Rear end of a robot motor. z runs rearward from its joint with the motor tube; angles start at the harness side.

- Tube: bore Ø164, 8 deep; four M8, Ø187 circle, 29.5°+90°; Ø5 dowel, radius 90, 243°.
- Brake: Ø140, rear face z19; M6 threads, Ø124 circle, 20°+120°; Ø5 dowel, 200°; leads Ø6, radius 47, 215°.
- Floating bearing 55x13, z20–33, then 2.5 for a wave spring; 1.1 kN.
- Sensor Ø36.8, z38.5–54.5, turned to set; three M3 clamps, Ø46 circle, 0°+120°.
- Power socket 12x38 passes through at radius 67.5, 65°, in a silicone grommet 1.5 thick that keeps the dust back.
- Lid: z55, pilot Ø160.9x4; four M5, Ø180 circle, 63°+90°.
- Harness plugs 38x16 enter at 0°, z37.5.
- Inside, M4 at (-67,0), (-47,0), (23.6,-44.3), (33.1,-54.6); earth M5, radius 60, 125°.
- Outside, M12 washers Ø24, Ø200 circle, 45°+90°, need tool access.

100 °C, splash. 1,500 yearly.

One piece has to line up brake, bearing and sensor, so I cast it in A356 in a gravity die and turn those seats. A 7 mm floor, from z 19 to 26, separates the brake's dust from the plugs. The brake bolts to its front, in a pilot 2 mm deep.

A central boss, 70 mm across at its end, holds the bearing and the sensor. The bearing's bore is 55.02 mm, so the ring can float. An O-ring groove in it stops the ring from creeping round.

The outside keeps the corner channels and has 1° of draft toward the rear. Open corner pockets let the M8 screws clamp an 11 mm lug.

The port is 44 x 20 mm, in a flat milled 86 mm from the axis, with a face groove for a 2 mm O-ring and four M4 threads. A window of 15 x 41 mm leaves 1.5 mm round the power socket for its grommet. The lid's mouth has a rebate for an O-ring that seals on the lid's face, so the lid lifts off freely.

The part in FreeCAD (millimetres):

```python
"""Rear housing."""

import math
import FreeCAD as App
import Part
from FreeCAD import Vector

FRAME = 180
FLAT = 104
CHANNEL_R, CHANNEL_FOOT = 87.5, 55  # room for an ISO 7089 washer, 24 across, under each mounting screw
EDGE_R, CHANNEL_FILLET = 3.5, 8
DRAFT = 1
CAST_FILLET = 1.6
HOUSING_END = 192
REAR_END = 247
TIE_PCD, TIE_ANGLE = 187, 29.5
TIE_POCKET = 16
REAR_LUG = 11
TIE_SPOT = 14.5
LOBE_PCD, LOBE_ANGLE = 180, 63  # dowels and lid screws
DOWEL_D = 5
DOWEL_HOLE = 7
REGISTER_D, REGISTER_L, REGISTER_PLAY = 164, 7, 0.1
RING_CORD = 2
RING_GROOVE = 2.65
RING_ROOT = 160.8
CLEAR = {3: 3.4, 4: 4.5, 5: 5.5, 6: 6.6, 8: 9}
PITCH = {3: 0.5, 4: 0.7, 5: 0.8, 6: 1, 8: 1.25}
DUCT_ANGLE = 65
DUCT_R = 67.5
DUCT_T = 12
DUCT_CORNER = 3
SOCKET_W = 38
SOCKET_ROOM = 1.5
WINDOW = (DUCT_T + 2 * SOCKET_ROOM, SOCKET_W + 2 * SOCKET_ROOM, DUCT_CORNER + SOCKET_ROOM)
BRAKE_END = 211
BRAKE_D = 140
BRAKE_PCD = 124
BRAKE_SCREW_ANGLE = 75
BRAKE_DOWEL_ANGLE = 135
BRAKE_LEAD_R = 47
BRAKE_LEAD_ANGLE = 150
REAR_OD = 55
REAR_W = 13
REAR_AT = 212
WAVE_ROOM = 2.5
CREEP_RING_BORE = 54  # an O-ring round the outer ring lets it slide, but not spin
RESOLVER_AT = 230.5
RESOLVER_D = 36.8
BOSS_END = 241.5
CLAMP_PCD = 46
CLAMP_TAP = 7
BRAKE_ROOM_D, BRAKE_PILOT, FLOOR_AT, PLUG_ROOM_D, BOSS_D, BOSS_NECK_D = 155.5, 2, 218, 159, 70, 33
SPOT, SPOT_D = 1, 12
PORT_AT, PORT_W, PORT_H, PORT_R, PORT_FACE, PORT_DEPTH = 229.5, 44, 20, 6.5, 86, 13
PORT_SCREWS = (62, 16)
PORT_COVER_H = 34
PORT_TAP = 7.5
PORT_LAND, GLAND = 3.5, 1.6  # from the port's edge to the middle of the O-ring's groove; the depth of a face seal's groove
LID_PILOT_D, LID_PILOT_L = 161, 4  # the lid seals on its face, and so lifts off freely
LID_TAP = 15
BRAKE_SOCKET_PLACE = (-57, 0)
SOCKET_FEET = 20
DSUB_PLACE = (-24, -55.5)
DSUB_AIM = 43
BRACKET_SCREWS = 14
BRACKET_SCREW_X = 11
EARTH_R = 60
EARTH_ANGLE = 125


def polar(radius, angle):
    return radius * math.cos(math.radians(angle)), radius * math.sin(math.radians(angle))


def circle_of(pcd, count, first=0):
    return [polar(pcd / 2, first + 360 * k / count) for k in range(count)]


def turn_by(point, angle):
    c, s = polar(1, angle)
    return point[0] * c - point[1] * s, point[0] * s + point[1] * c


def by_brake(points):
    """Places on the brake, as they lie in the motor: the brake is turned by the power socket's angle."""
    return [turn_by(p, DUCT_ANGLE) for p in points]


def by_plug(x, y):
    return turn_by((DSUB_PLACE[0] + x, DSUB_PLACE[1] + y), DSUB_AIM)


def slope(depth, angle):
    return depth * math.tan(math.radians(angle))


def chamfered(contour):
    """The contour's corners, with each chamfer as two points."""
    points = []
    for k, (r, z, *size) in enumerate(contour):
        if not size:
            points.append((r, z))
            continue
        for other in (contour[k - 1], contour[(k + 1) % len(contour)]):
            step = size[0] / math.dist((r, z), other[:2])
            points.append((r + (other[0] - r) * step, z + (other[1] - z) * step))
    return points


def turned(*contours):
    """A shape turned about z, from the corners of its half section."""
    points = [Vector(r, 0, z) for r, z in chamfered([p for contour in contours for p in contour])]
    half = Part.Face(Part.makePolygon(points + points[:1]))
    return half.revolve(Vector(0, 0, 0), Vector(0, 0, 1), 360)


def groove(root_d, z, width, top_d):
    return turned([(root_d / 2, z), (top_d / 2, z), (top_d / 2, z + width), (root_d / 2, z + width)])


def tapped(size, depth):
    """A blind tapped hole below z = 0: the thread at its major diameter, then the drilled room under it."""
    core, drilled = (size - PITCH[size]) / 2, depth + 3 * PITCH[size]
    return turned([(0, 0), (size / 2, 0), (size / 2, -depth), (core, -depth), (core, -drilled), (0, -drilled - slope(core, 20))])


def hole(point, z, radius, depth):
    """A round hole that goes down from z."""
    return Part.makeCylinder(radius, depth, Vector(point[0], point[1], z - depth))


def counterbore(point, z, radius, bore_radius, bore_depth, depth):
    return hole(point, z, radius, depth).fuse(hole(point, z, bore_radius, bore_depth))


def arc(centre, radius, start, end):
    """Three points of an arc: its start, middle and end."""
    points = [polar(radius, a) for a in (start, (start + end) / 2, end)]
    return [(centre[0] + x, centre[1] + y) for x, y in points]


def joined(arcs, z=0):
    """A closed wire through the arcs, with straight lines where they don't meet."""
    arcs = [[Vector(x, y, z) for x, y in points] for points in arcs]
    edges = []
    for k, points in enumerate(arcs):
        edges.append(Part.Arc(*points).toShape())
        following = arcs[(k + 1) % len(arcs)][0]
        if points[2].distanceToPoint(following) > 1e-6:
            edges.append(Part.LineSegment(points[2], following).toShape())
    return Part.Wire(edges)


def rounded_rectangle(width, height, radius, centre=(0, 0), z=0):
    x, y = width / 2 - radius, height / 2 - radius
    corners = ((x, y, 0), (-x, y, 90), (-x, -y, 180), (x, -y, 270))
    return joined([arc((centre[0] + u, centre[1] + v), radius, a, a + 90) for u, v, a in corners], z)


def pocket(width, height, radius, depth):
    """A rounded block below z = 0."""
    return Part.Face(rounded_rectangle(width, height, radius)).extrude(Vector(0, 0, -depth))


def edges_at(shape, z):
    return [e for e in shape.Edges if abs(e.CenterOfMass.z - z) < 0.01]


TIES = circle_of(TIE_PCD, 4, TIE_ANGLE)
LOBES = circle_of(LOBE_PCD, 4, LOBE_ANGLE)
REAR_DOWEL = LOBES[2]
CLAMPS = circle_of(CLAMP_PCD, 3)
BRAKE_SCREWS = circle_of(BRAKE_PCD, 3, BRAKE_SCREW_ANGLE)
BRAKE_DOWEL, BRAKE_LEAD = polar(BRAKE_PCD / 2, BRAKE_DOWEL_ANGLE), polar(BRAKE_LEAD_R, BRAKE_LEAD_ANGLE)
EARTH_PLACE = polar(EARTH_R, EARTH_ANGLE)
SOCKET_FIXINGS = [(BRAKE_SOCKET_PLACE[0] + side * SOCKET_FEET / 2, BRAKE_SOCKET_PLACE[1]) for side in (-1, 1)]
BRACKET_HOLES = [(BRACKET_SCREW_X, side * BRACKET_SCREWS / 2) for side in (-1, 1)]
BRACKET_FIXINGS = [by_plug(*p) for p in BRACKET_HOLES]
PORT_FIXINGS = [(u * PORT_SCREWS[0] / 2, v * PORT_SCREWS[1] / 2) for u, v in ((1, 1), (-1, 1), (-1, -1), (1, -1))]
REAR_L = REAR_END - HOUSING_END
REGISTER_R = (REGISTER_D - REGISTER_PLAY) / 2
RING_AT = (REGISTER_L - RING_GROOVE) / 2


def body_outline(z=0, inset=0):
    """The body's section: four flats, and a channel at each corner for the tool that bolts the motor on."""
    foot = (math.sqrt(CHANNEL_R**2 - CHANNEL_FOOT**2), CHANNEL_FOOT)
    # the normal of the channel's side, which runs from the flat's end to the foot
    length = math.dist((FRAME / 2, FLAT / 2), foot)
    nx, ny = (foot[1] - FLAT / 2) / length, (FRAME / 2 - foot[0]) / length
    lean = math.degrees(math.atan2(ny, nx))
    # the centres of the two roundings
    edge = (FRAME / 2 - EDGE_R, FLAT / 2 - EDGE_R * (1 - nx) / ny)
    qx, qy = foot[0] + CHANNEL_FILLET * nx, foot[1] + CHANNEL_FILLET * ny
    along = qy * nx - qx * ny
    step = -along - math.sqrt(along**2 - qx**2 - qy**2 + (CHANNEL_R + CHANNEL_FILLET)**2)
    channel = (qx - ny * step, qy + nx * step)
    bearing = math.degrees(math.atan2(channel[1], channel[0]))
    arcs = []
    for a in range(0, 360, 90):
        for centre, radius, start, end in (
            (edge, EDGE_R - inset, 0, lean),
            (channel, CHANNEL_FILLET + inset, lean + 180, bearing + 180),
            ((0, 0), CHANNEL_R - inset, bearing, 90 - bearing),
            (channel[::-1], CHANNEL_FILLET + inset, -90 - bearing, -90 - lean),
            (edge[::-1], EDGE_R - inset, 90 - lean, 90),
        ):
            arcs.append(arc(turn_by(centre, a), radius, start + a, end + a))
    return joined(arcs, z)


def tie_notch(z, grow=0):
    """Open corner that clears the head of a rear screw."""
    radius, size = TIE_POCKET / 2, 40
    centre = (TIES[0][0] - radius + size / 2, TIES[0][1] - radius + size / 2)
    return rounded_rectangle(size + 2 * grow, size + 2 * grow, radius + grow, centre, z)


BRAKE_SEAT, FLOOR, BOSS_TOP = BRAKE_END - HOUSING_END, FLOOR_AT - HOUSING_END, BOSS_END - HOUSING_END
WAVE_SEAT, RESOLVER_FLOOR, PORT_Z = REAR_AT + REAR_W + WAVE_ROOM - HOUSING_END, RESOLVER_AT - HOUSING_END, PORT_AT - HOUSING_END
REAR_REGISTER = [(REGISTER_R, 0), (REGISTER_R, -REGISTER_L, 0.8), (BRAKE_ROOM_D / 2 - 3, -REGISTER_L)]
REAR_FRONT_BORE = [(BRAKE_D / 2 + 0.55, BRAKE_SEAT - BRAKE_PILOT), (BRAKE_D / 2 + 0.05, BRAKE_SEAT - BRAKE_PILOT + 0.5), (BRAKE_D / 2 + 0.05, BRAKE_SEAT),
                   (REAR_OD / 2 + 0.01, BRAKE_SEAT, 0.8), (REAR_OD / 2 + 0.01, WAVE_SEAT), (BOSS_NECK_D / 2, WAVE_SEAT)]
RESOLVER_SEAT = [(BOSS_NECK_D / 2, RESOLVER_FLOOR), (RESOLVER_D / 2 + 0.02, RESOLVER_FLOOR), (RESOLVER_D / 2 + 0.02, BOSS_TOP - 0.4), (RESOLVER_D / 2 + 0.42, BOSS_TOP)]
LID_MOUTH = [(LID_PILOT_D / 2 + RING_GROOVE, REAR_L), (LID_PILOT_D / 2 + RING_GROOVE, REAR_L - GLAND), (LID_PILOT_D / 2, REAR_L - GLAND, 0.3),
             (LID_PILOT_D / 2, REAR_L - LID_PILOT_L - 1), (PLUG_ROOM_D / 2 - 2, REAR_L - LID_PILOT_L - 1)]
CREEP_GROOVE = (CREEP_RING_BORE + 2 * RING_CORD + 0.2, REAR_AT + REAR_W / 2 - RING_GROOVE / 2 - HOUSING_END, RING_GROOVE)
PORT_PLANE = App.Placement(Vector(PORT_FACE, 0, PORT_Z), App.Rotation(Vector(0, 1, 0), Vector(0, 0, 1), Vector(1, 0, 0), "ZXY"))
PORT_RING_PATH = (PORT_W + 2 * PORT_LAND, PORT_H + 2 * PORT_LAND, PORT_R + PORT_LAND)
PORT_SEAT_FRONT = PORT_COVER_H / 2 + 1


def rear_shell():
    """The outside as cast, drawn off toward the rear."""
    shell = Part.makeLoft([body_outline(), body_outline(REAR_L, slope(REAR_L, DRAFT))], True, True)
    top, bottom = REAR_L + 2, REAR_LUG + SPOT
    notch = Part.makeLoft([tie_notch(bottom, 0.5 - slope(REAR_L - bottom, DRAFT)), tie_notch(top, 0.5 + slope(2, DRAFT))], True, True)
    notch = notch.makeFillet(CAST_FILLET, edges_at(notch, bottom))
    return shell.cut([notch.rotated(Vector(0, 0, 0), Vector(0, 0, 1), a) for a in range(0, 360, 90)])


def brake_room():
    """The cast hollow in front of the floor"""
    top, bottom = -REGISTER_L - 2, BRAKE_SEAT - BRAKE_PILOT
    room = turned([(0, top), (BRAKE_ROOM_D / 2, top), (BRAKE_ROOM_D / 2 - slope(bottom - top, 2), bottom), (0, bottom)])
    return room.makeFillet(3, edges_at(room, bottom))


def plug_room():
    """The cast hollow behind the floor, round the bearing boss"""
    top = REAR_L + 2
    room = turned([(0, top), (PLUG_ROOM_D / 2, top), (PLUG_ROOM_D / 2 - slope(top - FLOOR, 2), FLOOR), (BOSS_D / 2 + slope(BOSS_TOP - FLOOR, 2), FLOOR),
                   (BOSS_D / 2, BOSS_TOP), (0, BOSS_TOP)])
    return room.makeFillet(3, edges_at(room, FLOOR))


rear = rear_shell()
rear = rear.fuse(turned(REAR_REGISTER, [(BRAKE_ROOM_D / 2 - 3, 0)])).removeSplitter()
rear = rear.cut(brake_room())
rear = rear.cut(plug_room())
rear = rear.cut(turned([(0, BRAKE_SEAT - BRAKE_PILOT)], REAR_FRONT_BORE, RESOLVER_SEAT, [(0, BOSS_TOP)]))
rear = rear.cut(turned(LID_MOUTH, [(LID_MOUTH[-1][0], REAR_L)]))
rear = rear.cut(groove(RING_ROOT, RING_AT - REGISTER_L, RING_GROOVE, REGISTER_D))
rear = rear.cut(groove(*CREEP_GROOVE, REAR_OD))

holes = [counterbore(p, REAR_LUG + 2 * SPOT, CLEAR[8] / 2, TIE_SPOT / 2, 2 * SPOT, REAR_LUG + 2 * SPOT) for p in TIES]
holes.append(Part.makeCylinder(DOWEL_D / 2, DOWEL_HOLE, Vector(*REAR_DOWEL, 0)))
holes += [tapped(5, LID_TAP).translated(Vector(x, y, REAR_L)) for x, y in LOBES]
holes += [tapped(3, CLAMP_TAP).translated(Vector(x, y, BOSS_TOP)) for x, y in CLAMPS]
holes += [counterbore(p, FLOOR, CLEAR[6] / 2, SPOT_D / 2, SPOT, FLOOR - BRAKE_SEAT) for p in by_brake(BRAKE_SCREWS)]
holes.append(counterbore(EARTH_PLACE, FLOOR, 5 / 2, SPOT_D / 2, SPOT, FLOOR - BRAKE_SEAT))
holes += [hole(p, FLOOR, 4 / 2, FLOOR - BRAKE_SEAT) for p in SOCKET_FIXINGS + BRACKET_FIXINGS]
for place, size in zip(by_brake([BRAKE_LEAD, BRAKE_DOWEL]), (CLEAR[6], DOWEL_D)):
    holes.append(hole(place, FLOOR, size / 2, FLOOR - BRAKE_SEAT))
for tool in holes:
    rear = rear.cut(tool)

window = pocket(*WINDOW, FLOOR - BRAKE_SEAT + BRAKE_PILOT + 6)  # window for the power socket
window = window.translated(Vector(DUCT_R, 0, FLOOR + 3)).rotated(Vector(0, 0, 0), Vector(0, 0, 1), DUCT_ANGLE)
rear = rear.cut(window)

rear = rear.cut(Part.makeBox(FRAME / 2 - PORT_FACE, FRAME, REAR_L, Vector(PORT_FACE, -FRAME / 2, PORT_Z - PORT_SEAT_FRONT)))
width, height, radius = PORT_RING_PATH
outer, inner = [pocket(width + side * RING_GROOVE, height + side * RING_GROOVE, radius + side * RING_GROOVE / 2, GLAND) for side in (1, -1)]
port = [outer.cut(inner), pocket(PORT_W, PORT_H, PORT_R, PORT_DEPTH)]
port += [tapped(4, PORT_TAP).translated(Vector(x, y, 0)) for x, y in PORT_FIXINGS]
for tool in port:
    rear = rear.cut(tool.transformed(PORT_PLANE.toMatrix()))

result = rear.removeSplitter()
Part.show(result)
```
